- Make the piston of a double-acting air cylinder: 1,500 a year, 6 bar, 8 at most, greased.
- Datum: the end face of the rod, heights away from the rod, mm. Stroke 4.45.
- Rod: 4.45 diameter, entering from below; an O-ring 4.3 × 1 must seal it here. An M2.5 screw through the centre clamps the stack.
- Cylinder: 12 bore, hard anodised. An O-ring 9 × 1.5 seals it, and must stay between 2.6 and 0.05 below the datum to miss the ends of the honed length.
- Stop: a rubber washer, 4.5 × 8, with its face 3.5 below the datum when the stroke ends.
- Above: a magnet holder, 5.8 diameter, seats at +0.8. Its ring magnet, 6 bore and 9 outside, starts at +0.4 and must not be clamped.
- Load on the stop: 310 N at worst.

Brass turns easily and runs well, greased, on the anodised bore, so I add no wear ring. It also leaves the magnet's field alone.

The outside is 11.94 mm. The seal groove lies from 2.2 to 0.3 mm below the rod's end, inside the honed length at both ends of the stroke. Its floor is 9.45 mm across.

The pilot bore is 3.5 mm deep and only 0.02 mm over the rod, so the rod centres the piston. It is cut in the same chucking as the outside and seal groove, and they run true together. An inner groove holds the small O-ring; 1.7 mm of wall remains between the two grooves.

An 8.5 mm foot lands on the rubber washer and reaches past its rim. On top, a 5.8 mm boss enters the magnet and carries the holder. The crown lies 0.1 mm below the magnet, so the screw's clamping force bypasses it.

CAD program (build123d, mm):

```python
"""Piston. Height 0 is the face of its foot; the brief's datum, the rod's end face, lies at 3.5."""

from build123d import *

EDGE_BREAK = 0.2
BORE_D = 12
ROD_SEAL_POCKET_D, SMALL_GROOVE_W = 6.1, 1.3  # for O-rings with a 1 mm cord
ROD_D = 4.5
ROD_PLAY = 0.05  # the rod is this much under its nominal diameter
SCREW_HOLE = 2.7
SLIP = 0.06  # on diameter: piston in the cylinder
PISTON_L, PISTON_LAND = 3.8, 0.6  # the land above the seal
PISTON_FOOT_D, PISTON_FOOT_L = 8.5, 0.6  # lands on the cushion
PISTON_GROOVE_D, PISTON_GROOVE_W = 9.45, 1.9  # for an O-ring 9 x 1.5
PILOT_PLAY, PILOT_L, PILOT_LAND, PILOT_LEAD = 0.02, 3.5, 1.7, 0.3  # the rod's running diameter centres the piston
MAGNET_BORE = 6
MAGNET_PLAY = 0.2
PISTON_BOSS_L = 0.5
HUB_D = MAGNET_BORE - MAGNET_PLAY
PISTON_GROOVE_Z = PISTON_L - PISTON_LAND - PISTON_GROOVE_W
PILOT_D = ROD_D - ROD_PLAY + PILOT_PLAY
ON_BASE = (Align.CENTER, Align.CENTER, Align.MIN)


def half_section(points):
    """The half section of a round piece, from (radius, height) corners."""
    with BuildSketch(Plane.XZ) as section:
        Polygon(*points, align=None)
    return section.sketch


r, foot, boss, c = (BORE_D - SLIP) / 2, PISTON_FOOT_D / 2, HUB_D / 2, EDGE_BREAK
top = PISTON_L + PISTON_BOSS_L
with BuildPart() as piston:
    revolve(half_section([
        (0, 0), (foot, 0), (foot, PISTON_FOOT_L), (r - c, PISTON_FOOT_L), (r, PISTON_FOOT_L + c), (r, PISTON_L - c), (r - c, PISTON_L),
        (boss, PISTON_L), (boss, top - c), (boss - c, top), (0, top),
    ]), Axis.Z)
    with BuildSketch(Plane.XZ):
        with Locations((PISTON_GROOVE_D / 2, PISTON_GROOVE_Z)):
            Rectangle(BORE_D, PISTON_GROOVE_W, align=Align.MIN)
    revolve(axis=Axis.Z, mode=Mode.SUBTRACT)

    # the pilot bore, with the groove for the O-ring that seals it to the rod, and the screw's hole
    with Locations(Plane.XY.reverse()):
        CounterSinkHole(PILOT_D / 2, PILOT_D / 2 + PILOT_LEAD, PILOT_L, counter_sink_angle=90)
        Hole(SCREW_HOLE / 2)
    with Locations((0, 0, PILOT_LAND)):
        Cylinder(ROD_SEAL_POCKET_D / 2, SMALL_GROOVE_W, align=ON_BASE, mode=Mode.SUBTRACT)

result = piston.part
```
